A spacer is needed between the tool changer on a robot's wrist and the gripper below it. The two faces are 44 mm apart, and I measure from the changer.

Changer: 74 mm across, 52 mm pilot recess 3.5 deep, four M5 threads on 62, slot for a 4 mm pin at radius 31, 7 deep and midway between two threads. Gripper: 25 mm pilot recess 3.5 deep, four 5.5 holes on 36, with screws coming up from inside it that reach 14 mm past its face, and a slot for a 4 mm pin at radius 18, 7 deep, midway between two holes and on the same side as the changer's. Its sheet hood has a 48.5 mm hole, which surrounds the neck from 40 to 44 mm. In hard stops gripper and workpiece bend it with about 20 N m. Every gram counts against payload. We build 1,000 a year.

Everything here is round and has to be concentric, so the neck is turned from 6061-T6, which also keeps it light.

At the changer it has a 74 mm flange, 10 thick. The M5 heads are sunk into it, with 4.5 mm of metal under them. Below it the neck drops to 48 mm, which passes the hood's hole with 0.25 all round and leaves the screw heads free. At the gripper end the 36 mm screw circle has 3.5 mm of wall outside its threads. These are 16 deep for the 14 mm of screw.

A 20 mm bore takes out weight where it does little: 20 N m puts only 2 MPa into the plain 48/20 tube. Spigots 3 mm high centre both neighbours. A 4 mm dowel pressed into each end sets the angle in their slots.

CAD program (CadQuery, mm):

```python
"""Tool neck, drawn upside down: z runs from the changer, whose face is z = 73, to the gripper, whose face is z = 117."""

import cadquery as cq

SLIP = 0.02  # a pilot is this much under its H7 bore
GRIP_FIT = 0.02  # a dowel's hole is this much under the dowel
PITCH = {5: 0.8}
CLEARANCE = {5: 5.5}

CHANGER, NECK, NECK_FLANGE, NECK_END = 74, 48, 10, 117
NECK_BOLTS, GRIPPER_BOLTS = (62 / 2, 45, 360, 4), (36 / 2, 45, 360, 4)  # radius, start, angle, count
NECK_PILOTS, NECK_SPIGOT, NECK_PINS, NECK_DOWEL = (52, 25), 3, ((31, 0), (18, 0)), (4, 12)  # in the changer and in the gripper
NECK_FROM = 73
BORE, CHAMFER = 20, 0.5

bottom, top = NECK_FROM - NECK_SPIGOT, NECK_END + NECK_SPIGOT
flange_top = NECK_FROM + NECK_FLANGE
changer_pilot, gripper_pilot = [(d - SLIP) / 2 for d in NECK_PILOTS]

# Half section (radius, z): up the outside, then down the bore
section = [
    (changer_pilot - CHAMFER, bottom),
    (changer_pilot, bottom + CHAMFER),
    (changer_pilot, NECK_FROM),
    (CHANGER / 2, NECK_FROM),
    (CHANGER / 2, flange_top),
    (NECK / 2, flange_top),
    (NECK / 2, NECK_END),
    (gripper_pilot, NECK_END),
    (gripper_pilot, top - CHAMFER),
    (gripper_pilot - CHAMFER, top),
    (BORE / 2 + CHAMFER, top),
    (BORE / 2, top - CHAMFER),
    (BORE / 2, bottom + CHAMFER),
    (BORE / 2 + CHAMFER, bottom),
]
neck = cq.Workplane("XZ").polyline(section).close().revolve(360, (0, 0, 0), (0, 1, 0))

# Counterbored M5 holes to the changer
neck = (
    neck.copyWorkplane(cq.Workplane("XY", origin=(0, 0, flange_top)))
    .polarArray(*NECK_BOLTS)
    .cboreHole(CLEARANCE[5], 9.5, NECK_FLANGE - 4.5)
)

# M5 threads for the gripper, and its dowel: each drilled deeper than it is tapped or reamed
pin_d, pin_depth = NECK_DOWEL[0] - GRIP_FIT, NECK_DOWEL[1] / 2
pin_drill, pin_drilled = NECK_DOWEL[0] - 0.2, pin_depth + 1.5
neck = (
    neck.copyWorkplane(cq.Workplane("XY", origin=(0, 0, NECK_END)))
    .polarArray(*GRIPPER_BOLTS)
    .hole(5 - PITCH[5], 16 + 2 * PITCH[5])
    .polarArray(*GRIPPER_BOLTS)
    .hole(5, 16)
    .pushPoints(NECK_PINS[1:])
    .hole(pin_drill, pin_drilled)
    .pushPoints(NECK_PINS[1:])
    .hole(pin_d, pin_depth)
)

# Dowel hole in the changer's face, from below
changer_face = cq.Workplane("XY", origin=(0, 0, NECK_FROM)).pushPoints(NECK_PINS[:1])
neck = neck.cut(changer_face.circle(pin_drill / 2).extrude(pin_drilled))
neck = neck.cut(changer_face.circle(pin_d / 2).extrude(pin_depth))

result = neck
```
